A trim frame is wanted for the front of a painted steel cabinet door, to border its window and hide four flush stud heads; with two doors a cabinet, that makes 400 a year. From the door's centre, the window is 212 wide and 476 high, and the stud heads lie at ±70 across and ±252 up. Hinge leaves on the same face begin 127.5 to one side, a handle begins 134 to the other, and the door ends 275 above and below. The frame carries no load. It is wiped with alcohol and brushed by sleeves and hands.

At 400 a year an injection mould this large does not pay, so I rout the frame from 6 mm ABS sheet and bond it to the door. It measures 254 x 524. That leaves 0.5 mm to the hinge leaves and 7 to the handle, and gives side bars 21 mm wide. The upper and lower bars are 24 wide and run from 238 to 262 mm, so they cover the studs at 252. The inner edge follows the window's sides, with 3 mm corners that a small cutter can reach. A 3 mm round-over on the front edges, inside and out, leaves nothing sharp for a sleeve or a cloth to catch.

CAD program (build123d, mm):

```python
"""Door bezel."""

from build123d import *

SHEET = 1.5
WINDOW, BEZEL, BEZEL_T, BEZEL_EDGE = (212, 476), (254, 524), 6, 3


def windows(spots, w, h, r=0, plane=Plane.XY):
    """Rectangles with corners of radius r; slots if r is half the narrow side."""
    with BuildSketch(plane) as sketch:
        with Locations(*spots):
            if 2 * r == min(w, h):
                SlotOverall(max(w, h), min(w, h), rotation=0 if w > h else 90)
            else:
                RectangleRounded(w, h, r) if r else Rectangle(w, h)
    return sketch.sketch


def pierce(sketch, reach=SHEET):
    extrude(sketch, amount=reach, both=True, mode=Mode.SUBTRACT)


with BuildPart() as bezel:
    extrude(windows([(0, 0)], *BEZEL, 4), amount=BEZEL_T)
    pierce(windows([(0, 0)], *WINDOW, 3), BEZEL_T)
    fillet(bezel.faces().sort_by(Axis.Z)[-1].edges(), BEZEL_EDGE)

result = bezel.part
```
